A door loader's boom climbs between two masts on a rolling carriage. This is the left mast.

Heights are from the floor.

- Boom rollers run on the front and rear faces, 100 mm apart, from 187 to 2,707 mm.
- The carriage's side plate lies against the outer face, 50 mm from the inner one.
- 2,895 mm: a 25 mm shaft crosses sideways. Its bearing sits on a 96 mm square plate welded to the outer face. M12 bolts cross front to rear, 30 mm above and below the shaft's axis.
- 64 mm: a 36 mm idler bush crosses sideways.
- Inner face: boom stops at 155 and 2,739 mm, one M10 screw each.
- Outer face: a chain anchor at 660 mm, two M8 screws 30 mm apart across the mast.
- M12 × 1 sensors pass sideways at 1,990 and 2,472 mm.
- Loads: 1.0 kN hanging from the shaft, 145 N m bending the mast sideways, 350 N forward at the boom, 540 mm above the side plate's top.
- 30 a year.

Rollers 100 mm apart and a side plate 50 mm out fix the outline, so I take 100 × 50 tube in S235 and choose the wall. At 4 mm, 145 N m sideways on 15,200 mm³, at the upper stop's holes, gives 10 MPa, and 350 N × 540 mm the other way gives 7 MPa. It is sawn to 2,935 mm and starts 40 mm above the floor.

Screws through a hollow mast would crush it. The stops' and the anchor's screws therefore have their heads inside: a clearance hole in the wall that carries the part, and a larger one opposite, 17.5 or 14 mm, to pass the head. The cross bolts at the top get 20 mm holes, so that a sleeve can be welded in to take their clamping.

The shaft passes through a 34 mm hole and touches nothing. Each sensor screws into the outer wall only, with a nut to lock it. An ordinary tap is too short to span the 42 mm between the walls, so threads in both would be out of step and the sensor would bind. The inner wall's two sensor holes are therefore plain 13.5 mm ones, which leave 0.75 mm all round in case the outer thread is tapped slightly out of square.

CAD program (build123d, mm):

```python
"""Left mast."""

from build123d import *

CLEAR = {4: 4.5, 5: 5.5, 6: 6.6, 8: 9, 10: 11, 12: 13.5}
ACCESS = {6: 11, 8: 14, 10: 17.5}  # passes a socket screw's head
LIFT = (-850, 1350)
AT_TOP = 1270
MAST, MAST_IN, MAST_Z = (50, 100, 4), 1250, (40, 2975)
LIFT_SHAFT_Z = 2895
CHEEK_BOLTS = 60
SPACER = (20, 3.5)
CHAIN_PITCH = 12.7
TEETH = 17
IDLER_RING = (-7, 13)
TRAVEL_LINKS, LIFT_LINKS = 238, 462
TRAVEL_SPAN, LIFT_SPAN = [(links - TEETH) * CHAIN_PITCH / 2 for links in (TRAVEL_LINKS, LIFT_LINKS)]
TRAVEL_Z = 660
CHAIN_STAND = 14  # from the face that carries an anchor to the middle of its chain, whose pins pass with 6 to spare
LIFT_CHAIN_X, LIFT_IDLER_Z = MAST_IN - IDLER_RING[1], LIFT_SHAFT_Z - LIFT_SPAN
IDLER_BUSH = (36, 53)
NEW_CHAIN = 5
ANCHOR = (50, 50, 24)
ANCHOR_SCREWS = 30
SHAFT_HOLE = 34
SLIDE_Z = 1197
SLIDE_WEB = LIFT_CHAIN_X - CHAIN_STAND
PAD_SHIM, PAD_PLAY = 4, 1  # the wear pads go in last, on shims of 0 to 8 that are picked to suit the welded boom
WEAR_PAD = (40, 50, MAST_IN - SLIDE_WEB - PAD_SHIM - PAD_PLAY)
WEAR_PAD_Z = 140
LIFT_STOP, STOP_PAD = (30, 45, 20), (40, 18, 12)  # the wear pads land on rubber at each end of the lift
LIFT_STOPS = [SLIDE_Z + end + s * (WEAR_PAD_Z + WEAR_PAD[1] / 2 + STOP_PAD[2] + LIFT_STOP[0] / 2) for s, end in zip((-1, 1), LIFT)]
SENSOR = (12, 70)
COAST = 20
LIFT_SENSORS = [(0, 1990), (0, SLIDE_Z + ANCHOR[0] / 2 + AT_TOP - COAST)]  # middle and top; a chain anchor on the boom trips them
X, Y, Z = Vector(1, 0, 0), Vector(0, 1, 0), Vector(0, 0, 1)
WAY = {"X": X, "Y": Y, "Z": Z}
CUT = Mode.SUBTRACT
FAR = 3100


def across(axis, at):
    return {"X": Plane.YZ.offset(at), "Y": Plane.XZ.offset(-at), "Z": Plane.XY.offset(at)}[axis]


def pull(sketch, axis, span, mode=Mode.ADD):
    extrude(sketch.sketch, amount=span[1] - span[0], dir=WAY[axis], mode=mode)


def tube(axis, section, span, centre=(0, 0)):
    wide, high, wall = section
    with BuildSketch(across(axis, span[0])) as sketch:
        with Locations(centre):
            RectangleRounded(wide, high, 2 * wall)
            RectangleRounded(wide - 2 * wall, high - 2 * wall, wall, mode=CUT)
    pull(sketch, axis, span)


def rounds(axis, d, span, points=((0, 0),), mode=Mode.ADD):
    with BuildSketch(across(axis, span[0])) as sketch:
        with Locations(*points):
            Circle(d / 2)
    pull(sketch, axis, span, mode)


def holes(axis, d, points=((0, 0),), span=(-FAR, FAR)):
    rounds(axis, d, span, points, CUT)


def reached(axis, d, points, side):
    """For screws whose heads lie inside a tube, so that they can't crush it: they pass the wall on that side, and go in through the other."""
    holes(axis, CLEAR[d], points, sorted((0, side * FAR)))
    holes(axis, ACCESS[d], points, sorted((0, -side * FAR)))


def pair(u, v, du=0, dv=0):
    return [(u - du / 2, v - dv / 2), (u + du / 2, v + dv / 2)]


def mast(out):
    """out: the way along X that the mast's outer face looks."""
    tube("Z", MAST, MAST_Z)
    holes("X", SHAFT_HOLE, [(0, LIFT_SHAFT_Z)])
    holes("Y", SPACER[0], pair(0, LIFT_SHAFT_Z, dv=CHEEK_BOLTS))
    holes("X", IDLER_BUSH[0], [(0, LIFT_IDLER_Z - NEW_CHAIN)])
    reached("X", 10, [(0, z) for z in LIFT_STOPS], -out)
    reached("X", 8, pair(0, TRAVEL_Z, ANCHOR_SCREWS), out)


with BuildPart() as part:
    mast(-1)
    holes("X", SENSOR[0], LIFT_SENSORS, (-FAR, 0))  # M12 x 1, in the outer wall only
    holes("X", CLEAR[SENSOR[0]], LIFT_SENSORS, (0, FAR))

result = part.part
```
